The road wheels of a 380 kg tracked robot are aluminium spools that run on the inside of a rubber track. Each needs two soft treads to spare the track and quieten the ride.

1. The wheel has two rim lands, each 140 mm in diameter and 24 mm wide, with 48 mm between them.
2. The track's guide horns, 44 mm wide together, pass through that gap, so nothing may bulge far into it.
3. Outside diameter: up to 165 mm.
4. At worst, half the vehicle rests on one wheel: 0.93 kN on each tread.
5. Speed is up to 1.5 m/s, in grit and water, at -20 to 60 °C.
6. 3,200 a year, from a simple mould.

Natural rubber suits this duty: it stands repeated squeezing, stays flexible at -20 °C and bonds well to aluminium. The tread is a plain ring, pressed and cured in a two-part mould and then bonded to the rim.

It is 140 mm inside and 24 mm wide, to cover the land completely. With 160 mm outside, the rubber is 10 mm thick. If it yields by 1 mm, a tenth of its thickness, it touches the track over a length of 25 mm. On the 18 mm flat width that makes 450 mm2, and 0.93 kN presses with 2.1 MPa. How far it really yields depends on the mix and is to be tested.

Both outer edges are rounded to 3 mm. A sharp edge would be the first place to tear when a horn or stone rubs along it, as the horns have only 2 mm on each side.

The model, in FreeCAD:

```python
"""Tyre."""

import FreeCAD as App
import Part
from FreeCAD import Vector
import math

WHEEL_R = 80
TYRE_T = 10
TYRE_W = 24
BLEND_R = 3

inner = WHEEL_R - TYRE_T
half = TYRE_W / 2
mid = BLEND_R * math.sqrt(0.5)

# Half section in the XZ plane, with the outer corners rounded
cx = WHEEL_R - BLEND_R
cz = half - BLEND_R
section = Part.Wire([
    Part.LineSegment(Vector(inner, 0, -half), Vector(cx, 0, -half)).toShape(),
    Part.Arc(Vector(cx, 0, -half), Vector(cx + mid, 0, -cz - mid), Vector(WHEEL_R, 0, -cz)).toShape(),
    Part.LineSegment(Vector(WHEEL_R, 0, -cz), Vector(WHEEL_R, 0, cz)).toShape(),
    Part.Arc(Vector(WHEEL_R, 0, cz), Vector(cx + mid, 0, cz + mid), Vector(cx, 0, half)).toShape(),
    Part.LineSegment(Vector(cx, 0, half), Vector(inner, 0, half)).toShape(),
    Part.LineSegment(Vector(inner, 0, half), Vector(inner, 0, -half)).toShape(),
])

tyre = Part.Face(section).revolve(Vector(0, 0, 0), Vector(0, 0, 1), 360)

result = tyre
Part.show(result)
```
